The camera guard of a rover must lift off in one piece. It stands on eight pads on the hull, and each needs a foot.

Datum: pad centre; x outboard, y toward the rover's end.

1. A pad is 66 mm (x) by 84 mm (y), with two M6 threads at x −22, y ±16.
2. On four pads one sloping 25 mm tube lands at (12, 12). On the other four, two 22 mm tubes land at x 12, about 41 mm apart in y. All are 6061.
3. A foot sees up to 500 N in any direction or 15 N m of sideways tilt.
4. One pattern should serve all eight places.
5. Outdoors. 80 a year.

All tubes land outboard and both screws lie inboard, so a flat plate with the pad's own outline takes either arrangement and leaves a key free access. Its two holes are symmetrical in y. Turned half round, the same plate fits the other side of the rover, so one pattern serves all eight places.

Lifting is the worst case. The plate pivots on its inner edge, 11 mm from the screws and 45 mm from the tube's axis, so the screws hold 500 × 45/11 = 2.0 kN between them. The plate itself bends with 500 N × 34 mm = 17 N m along the screws. At 84 mm wide, less the two holes, and 5 mm thick it sees 58 MPa. A 3 mm plate would see 160 MPa, more than welded 6061 bears.

The holes are 6.6 mm for M6, and the corners are rounded to 6 mm. It is laser-cut from 6061-T6, welded to its tubes in the guard's jig, and painted with it.

CAD program (OpenSCAD, mm):

```openscad
// Cage foot.

$fn = 96;

eps = 0.01;

CLEAR_6 = 6.6;
CAGE_FOOT_T = 5;
CAGE_PAD = [66, 84];
CAGE_PAD_R = 6;
CAGE_PAD_BOLTS = [[-22, -16], [-22, 16]];

module drill(spots, d, z0, z1) {
    for (spot = spots)
        translate([spot[0], spot[1], z0])
            cylinder(d = d, h = z1 - z0);
}

module rectangle(size, r) {
    offset(r = r)
        square([size[0] - 2 * r, size[1] - 2 * r], center = true);
}

// A flat piece, centred on z = 0.
difference() {
    linear_extrude(height = CAGE_FOOT_T, center = true)
        rectangle(CAGE_PAD, CAGE_PAD_R);
    drill(CAGE_PAD_BOLTS, CLEAR_6, -CAGE_FOOT_T / 2 - eps, CAGE_FOOT_T / 2 + eps);
}
```
